An idler pulley passes the drive from one toothed belt to the next inside a robot's forearm. Design the fixed axle that it runs on.

Zero is the face of the steel seat that the axle stands on, with heights measured away from it. Two 688 bearings (8 × 16 × 5, inner ring Ø10.6 across its land) sit in the pulley at 4 to 9 and 20 to 25. One M4 screw, threaded into the seat, comes down the middle with a Ø9 washer under its head. Tightening it must not load the balls: leave the bearings 0.2 of end play.

The outer belt runs at 21.5. While tension is set it may pull alone, with up to 240 N. The seat is 32 wide at this point. Clean, dry space; 400 a year.

The screw has to clamp something other than the bearings, so the axle is a sleeve that takes the clamping force itself. It ends at 25.2 mm, 0.2 above the upper bearing. The washer lands on steel, and the inner rings keep their end play.

At the foot, a Ø22 flange 3 mm thick stands the axle square on the seat. Above it a 1 mm step of Ø10.4 carries the lower bearing. It is smaller than the inner ring's land, so it touches nothing that turns. The rings stand still on the Ø8 part and need only a push fit.

The bore is 4.5 mm for the M4. At the step, 240 N on a 17.5 mm lever is 4.2 N m, which gives about 93 MPa in the Ø8 sleeve. C45 carries that with room to spare. The whole piece is turned and drilled from bar.

The part in CadQuery (millimetres):

```python
"""Idler axle. The seat's face, on which its flange stands, is at z = 5: heights here are 5 mm more than those measured from that face."""

import cadquery as cq

END_PLAY = 0.2
M4_CLEAR = 4.5
WEB_OUT = 52
PLATE_THICK = 5
INNER_BELT_Y = 62
AXLE_END = 30 + END_PLAY
IDLER_START = INNER_BELT_Y - 1 - WEB_OUT
AXLE_R = 8 / 2                  # its inner rings stand still, and need no more than a push fit

result = (
    cq.Workplane("XY", origin=(0, 0, PLATE_THICK))
    # flange
    .circle(11)
    .extrude(IDLER_START - 1 - PLATE_THICK)
    .edges("%CIRCLE")
    .chamfer(0.3)
    # shoulder for the inner ring
    .faces(">Z")
    .workplane()
    .circle(5.2)
    .extrude(1)
    # axle
    .faces(">Z")
    .workplane()
    .circle(AXLE_R)
    .extrude(AXLE_END - IDLER_START)
    .faces(">Z")
    .edges()
    .chamfer(0.3)
    # screw hole
    .faces(">Z")
    .workplane()
    .hole(M4_CLEAR)
)
```
